This wall separates a drone's cooling air from its battery bay, carries the power board and guides the battery onto its plug. x is from the centre plane, y rearward, z above ground.

- Fuselage: flanks at x ±32.2, narrowing below z 58 to ±27.7 at z 47; deck at z 114. Leave cables room below z 49. Side holes for 2.2 mm tapping screws, 6.5 long: y −3, z 72 and 106.
- Board: 50 mm square, rear face at y −4, centre at z 87, holes on a 43 mm square. Its 30 x 9 mm plug points rearward at z 76, with blade tips at y 6.7.
- Battery: front face at y 2.7 when home. At z 64.5 it has a 5.2 mm socket (x 14) and a 5.2 x 5.6 mm slot (x −14), both open to y 10.7. Two foam pads between, 8 mm wide and 20 mm high, centred at x ±24 and z 81 and squeezed to 1.7 mm, push with 12 N.

Yearly need: 200.

Wall, board posts, screw blocks and guide pins make one piece in sintered PA12, with no tool to pay for at 200 a year.

The rear face lies at y 1, which leaves the pads their 1.7 mm. The skin is 1 mm thick, and 2 mm between z 61 and 110, where pads, board and pins load it. It clears the upright flanks by 0.1 mm, the flanks below z 58 by up to 0.4 mm, and the deck by 0.2 mm.

The wall's foot, at z 49.5, leaves the cables a gap nearly 3 mm high and 56 mm wide above the keel. They fill only about a tenth of it, so the bare wall would let cooling air into the battery bay. A strip of soft adhesive foam, 6 mm high, 1.5 mm thick and 58 mm long, closes the gap. It is stuck along the lowest 2.5 mm of the wall's rear face before the wall goes in, and hangs 3.5 mm below the foot, so that it presses on the keel. Slits from its lower edge let the cables through. Under the wall the keel also has an opening for a flow sensor, 34 mm wide and from y −11 to 7, where the strip presses on the sensor's board instead. Air can go down through the 1.5 mm slit round the sensor's board and come up behind the wall, where the strip can't stop it. The designer of the belly cover, which carries the sensor, is therefore asked to edge the board with soft foam 2 mm thick, which closes that slit too. Until the edging is fitted, some cooling air still gets into the bay that way. The model shows neither the strip nor the edging.

The plug passes a window 32 mm wide. A 1 mm collar round the window reaches the back of the board, so the board itself shuts it against the air.

The guide pins are 5 mm across, with 0.2 mm of play in the socket. They stay parallel up to y 7.2, which is 0.5 mm past the blade tips, so the battery is aligned before any blade touches. Beyond that they taper to 3 mm to find their sockets. The side screws bite into blocks 6 mm deep.

The model, in OpenSCAD:

```openscad
// Bulkhead.
// Carries the power board, guides the pack onto its plug, and keeps the cooling
// air out of the battery bay, with a foam strip stuck behind its foot, and once a
// foam edging closes the slit round the flow sensor below.

$fn = 96;
eps = 0.01;

SIDES = [1, -1];
PILOT = 1.75;
BOSS_D = 5.6;

BODY_HALF = 34;
BODY_WALL = 1.8;
KEEL_Z = 45;
KEEL_HALF = 29;
CHINE_Z = 58;
DECK_Z = 114;
BULKHEAD_SCREWS = [[-3, 72], [-3, 106]];
BULKHEAD_Y = [-1, 1];
POWER_Y = -4;
POWER_Z = 87;
POWER_HOLES = [for (x = SIDES, z = SIDES) [x * 43 / 2, z * 43 / 2]];
PLUG_Z = 76;
PLUG_SIZE = [30, 9];
PLUG_REACH = 4;
GUIDES = [for (side = SIDES) [side * 14, 64.5]];
GUIDE_D = 5;
GUIDE_TAPER = 2.5;
PACK_Y = 2.7;

half = BODY_HALF - BODY_WALL - 0.1;
front = BULKHEAD_Y[0];
rear = BULKHEAD_Y[1];
posts = [for (p = POWER_HOLES) [p[0], POWER_Z + p[1]]];
parallel = PACK_Y + PLUG_REACH + 0.5 - rear;
window = [PLUG_SIZE[0] / 2 + 1, PLUG_Z - 6, POWER_Z + 14];  // half width, bottom, top

module rect(u0, u1, v0, v1, r = 0) {
    offset(r = r) offset(delta = -r)
        translate([u0, v0]) square([u1 - u0, v1 - v0]);
}

// Extrudes a profile drawn in x, z along y
module pad_y(start, end) {
    translate([0, end, 0]) rotate([90, 0, 0])
        linear_extrude(end - start) children();
}

module plate() {
    pad_y(rear - 1, rear)
        polygon([
            [half, DECK_Z - 0.2],
            [-half, DECK_Z - 0.2],
            [-half, CHINE_Z + 0.5],
            [-(KEEL_HALF - 0.6), KEEL_Z + 4.5],
            [KEEL_HALF - 0.6, KEEL_Z + 4.5],
            [half, CHINE_Z + 0.5]
        ]);
    pad_y(front, rear)
        rect(-half, half, GUIDES[0][1] - 3.5, BULKHEAD_SCREWS[1][1] + 4);
}

module screw_lugs() {
    for (s = BULKHEAD_SCREWS, side = SIDES)
        translate([side * (half - 3), 0, s[1]])
            difference() {
                translate([-3, s[0] - 3, -2.8])
                    cube([6, front + eps - (s[0] - 3), 5.6]);
                translate([0, s[0], 0]) rotate([0, 90, 0])
                    cylinder(d = PILOT, h = 6 + 2 * eps, center = true);
            }
}

module guide() {
    rotate_extrude()
        polygon([
            [0, -eps],
            [GUIDE_D / 2, -eps],
            [GUIDE_D / 2, parallel],
            [GUIDE_D / 2 - 1, parallel + GUIDE_TAPER],
            [0, parallel + GUIDE_TAPER]
        ]);
}

module bulkhead() {
    difference() {
        union() {
            plate();
            pad_y(POWER_Y, front + eps)
                rect(-window[0] - 1, window[0] + 1, window[1] - 1, window[2] + 1, 3);
            pad_y(POWER_Y, front + eps)
                for (p = posts) translate(p) circle(d = BOSS_D);
        }
        pad_y(POWER_Y - eps, rear + eps) {
            rect(-window[0], window[0], window[1], window[2], 2);
            for (p = posts) translate(p) circle(d = PILOT);
        }
    }
    screw_lugs();
    // The guide pins are home in their sockets before the blades touch
    for (g = GUIDES)
        translate([g[0], rear, g[1]]) rotate([-90, 0, 0]) guide();
}

bulkhead();
```
